A serving robot's head stands on a plastic pipe, 56 mm outside with a 2.5 mm wall, and this block holds the pipe's lower end. Take the pipe's axis and the block's top face as datum, y rearward. The pipe ends 15 mm down. A 6 mm plate lies on top, with screws at (±39, 28) and (±38, −4). A thin skin stands at y = 43.5; through it, two screws at x = ±27, 6 mm down, hold a stop button that is pressed with 20 N. A cable clip screws on below at (9.5, 35). The body leaves 90 mm to each side and 60 mm in front. A level push of 10 N on the head, 224 mm above the block, must neither rock nor twist it. Screws can be driven from the front before the body is closed, and a curved nylon backing inside the pipe takes their threads. One a year.

A loose pipe in a round hole would rock, so the block clamps it. I rout it from 18 mm plywood and cross-drill it in a jig.

The bore is 56.8 mm wide and 15 mm deep, above a 3 mm ledge on which the pipe stands. Two screws from the front pull the backing, and with it the pipe's wall, against the front of the bore. The bore's centre is shifted 0.4 mm to the rear, so the pipe stays on its axis and all the play lies behind it.

The 10 N push gives 2.24 N m. The bore's back doesn't touch the pipe, so the screws must hold it. Pushed from behind, the pipe tips over the seat's upper edge. Say the wood bears on a band 2 mm deep below the 0.5 mm lead-in, its middle 6 mm above the screws: that takes 10 × 225.5 / 6 = 376 N, or 245 N a screw, as each stands 40° off the push. A push square to one screw leaves nearly all to the other, 382 N. On a 2.9 mm thread in 7.5 mm of nylon that is 5.6 MPa of shear, and nylon bears over 20, but the screw must stay tight. On the band, 36 mm wide between the screws, 376 N makes roughly 5 MPa, which the plywood bears.

Two slanted facets, 41 mm from the axis, give the clamping screws' heads a square seat. The back face reaches the skin, so the stop button's screws clamp the skin on solid wood, in pilots 16 mm deep.

The part in CadQuery (millimetres):

```python
"""Neck block. The origin lies on the pipe's axis at the block's underside, so the top face is at z = 18."""

import math

import cadquery as cq

SIDES = 1, -1
Y, Z = cq.Vector(0, 1, 0), cq.Vector(0, 0, 1)
SKIN = 1.5
LEAD_IN = 0.5
CLEAR_3 = 3.4
PILOT_3 = 2.1
PILOT_35 = 2.5
PILOT_DEPTH = 13
BODY_BACK = 214
ARM_Z = 458
NECK_D = 56
NECK_Y = 169
NECK_PLAY = 0.8
BLOCK_W, BLOCK_T, BLOCK_SEAT, BLOCK_FACET, BLOCK_R, NECK_LEDGE_D = 96, 18, 15, 41, 6, 48
BLOCK_FRONT, BLOCK_BACK = -40, BODY_BACK - SKIN - NECK_Y  # from the neck's axis
NECK_SCREW_ANGLES = (310, 230)
NECK_SEAT_OFF = NECK_PLAY / 2  # so the seat's play lies opposite its screws
BLOCK_SCREWS = [(side * x, y) for side in SIDES for x, y in ((39, 28), (38, -4))]
BLOCK_Z = ARM_Z - BLOCK_T
POD_SCREW_X = 27
POD_SCREW_Z = 452
POD_PILOT_DEPTH = 16
STOP_CLIP_Y = 204
CLIP_REACH = 9.5


def radial(angle):
    return cq.Vector(math.cos(math.radians(angle)), math.sin(math.radians(angle)), 0)


POD_SCREWS = [(side * POD_SCREW_X, POD_SCREW_Z) for side in SIDES]
BLOCK_CROSS_HOLES = [
    *[(radial(angle) * BLOCK_FACET + Z * (BLOCK_T - BLOCK_SEAT / 2), -radial(angle), CLEAR_3, BLOCK_FACET - NECK_D / 2 + 1) for angle in NECK_SCREW_ANGLES],
    *[((x, BLOCK_BACK, z - BLOCK_Z), -Y, PILOT_35, POD_PILOT_DEPTH) for x, z in POD_SCREWS],
    ((CLIP_REACH, STOP_CLIP_Y - NECK_Y, 0), Z, PILOT_35, PILOT_DEPTH)]


block = (
    cq.Workplane("XY", origin=(0, (BLOCK_FRONT + BLOCK_BACK) / 2, 0))
    .rect(BLOCK_W, BLOCK_BACK - BLOCK_FRONT)
    .extrude(BLOCK_T)
)
for angle in NECK_SCREW_ANGLES:  # facets under the screws' heads
    block = block.cut(
        cq.Workplane("XY")
        .transformed(rotate=(0, 0, angle))
        .center(BLOCK_FACET + BLOCK_W / 2, 0)
        .rect(BLOCK_W, BLOCK_W)
        .extrude(BLOCK_T)
    )
block = (
    block.edges("|Z").fillet(BLOCK_R)
    .faces(">Z").workplane(origin=(0, NECK_SEAT_OFF, BLOCK_T))
    .cboreHole(NECK_LEDGE_D, NECK_D + NECK_PLAY, BLOCK_SEAT)
    .faces(">Z").edges(cq.selectors.RadiusNthSelector(-1)).chamfer(LEAD_IN)
    .faces(">Z").workplane(origin=(0, 0, BLOCK_T))
    .pushPoints(BLOCK_SCREWS).hole(PILOT_3)
)
for mouth, way, d, depth in BLOCK_CROSS_HOLES:
    block = block.cut(cq.Workplane(obj=cq.Solid.makeCylinder(d / 2, depth, cq.Vector(mouth), way)))

result = block
```
